Two screws hold the lower cover plate of a pool cleaner, and each needs a bush between its head and the plate. The plate is 2.5 mm thick with an 8 mm hole; the screw is 4.8 mm with a 9.1 mm head, and it pulls the plate up against a 9.6 mm boss on the far side. Head and bush sit in a recess about 13.3 mm across, under chlorinated water, and come out now and then for service; 12,000 are needed a year.

On its own the screw head would overlap the 8 mm hole by only 0.55 mm all round. A flange 11.6 mm across and 2 mm thick widens that to 1.8 mm, and still drops into the 13.3 mm recess.

A 7.6 mm spigot centres the bush in the hole. It is 2.3 mm long, 0.2 mm less than the plate's thickness, so the screw clamps the plate on its boss and not the bush. The bore is 5.2 mm, free on the screw, and a 0.4 mm chamfer helps the spigot in.

Acetal takes up little water and keeps its size under the screw. At this number it is moulded, parted in the flange and gated at the flange's rim, where a gate mark touches nothing.

The part in build123d (millimetres):

```python
"""Cover button. A flanged bush under the head of each screw of the lower cover plate, the deflector."""

from build123d import *

BUTTON_D, BUTTON_T = 7.6, 2
WEIGHT_HOLE = 5.2
DEFLECTOR_T = 2.5


def outline(points, plane=Plane.XY):
    """A polygon; a third number rounds that corner."""
    corners = [p[:2] for p in points]
    if sum(a[0] * b[1] - a[1] * b[0] for a, b in zip(corners, corners[1:] + corners[:1])) < 0:
        corners.reverse()
    with BuildSketch(plane) as sketch:
        Polygon(*corners, align=None)
        for x, y, radius in (p for p in points if len(p) == 3):
            fillet(sketch.vertices().sort_by_distance((x, y, 0))[0], radius)
    return sketch.sketch


def section(points, at=(0, 0)):
    """The half section (radius, z) of a round form on the upright axis at that place."""
    return outline(points, Plane((*at, 0), x_dir=(1, 0, 0), z_dir=(0, -1, 0)))


with BuildPart() as button:
    revolve(section([(WEIGHT_HOLE / 2, -BUTTON_T), (5.8, -BUTTON_T), (5.8, 0), (BUTTON_D / 2, 0), (BUTTON_D / 2, DEFLECTOR_T - 0.6), (BUTTON_D / 2 - 0.4, DEFLECTOR_T - 0.2),
                     (WEIGHT_HOLE / 2, DEFLECTOR_T - 0.2)]), Axis.Z)

result = button.part
```
